Before a 630 kg sewer rig is braced, it rests on four adjustable feet. Each foot is an M20 threaded rod that screws up and down in a leg. What is wanted is the end piece that stands on the ground.

- It joins the lower end of the M20 rod, and a thin M20 nut, 30 mm across flats and 10 mm high, locks it from above.
- The rod must not touch the ground.
- Two feet may carry everything, 3.1 kN each.
- The ground is wet concrete, brick or timber packing, often uneven.
- It should take up little height, as that is lost to the adjustment.
- The yearly need is 20.

A round foot needs no particular angle when it is locked, so I turn it from S355 bar and paint it.

The disc is 72 mm across. Under 3.1 kN it presses on timber or brick with about 0.9 MPa when it lies flat. Its rim is 10 mm thick, and the top slopes up to the hub, which puts more steel where the disc bends if it stands on one edge and lets water run off.

The M20 thread goes right through, which is easy to cut and to clean. With the rod's end set 3 mm above the ground face, 20 mm of the 23 mm height are in engagement, one full diameter. The 34 mm hub gives the lock nut a face about as wide as its own. Small chamfers take the sharp edges off the rim and hub.

The model, in build123d:

```python
"""Foot disc."""

import math
from build123d import *

LEAD_IN = 1  # chamfer on the rim's lower edge and the hub's upper edge
FOOT_D = 72
FOOT_T = 10
FOOT_HUB = 34
FOOT_H = 23


def chamfered(corners):
    """A turned profile of (diameter, z) corners, each with its chamfer as an optional third value, as plain (diameter, z) points."""
    points = []
    for k, (d, z, *edge) in enumerate(corners):
        if not edge:
            points.append((d, z))
            continue
        for d1, z1, *_ in (corners[k - 1], corners[(k + 1) % len(corners)]):
            share = edge[0] / math.hypot((d1 - d) / 2, z1 - z)
            points.append((d + (d1 - d) * share, z + (z1 - z) * share))
    return points


def section(corners):
    """The half section of a turned piece."""
    with BuildSketch(Plane.XZ) as half:
        with BuildLine():
            Polyline(*[(d / 2, z) for d, z in chamfered(corners)], close=True)
        make_face()
    return half.sketch


FOOT_OUTLINE = [(20, FOOT_H), (FOOT_HUB, FOOT_H, LEAD_IN), (FOOT_HUB, FOOT_T + 5), (FOOT_D, FOOT_T), (FOOT_D, 0, LEAD_IN), (20, 0)]

with BuildPart() as disc:
    revolve(section(FOOT_OUTLINE))

result = disc.part
```
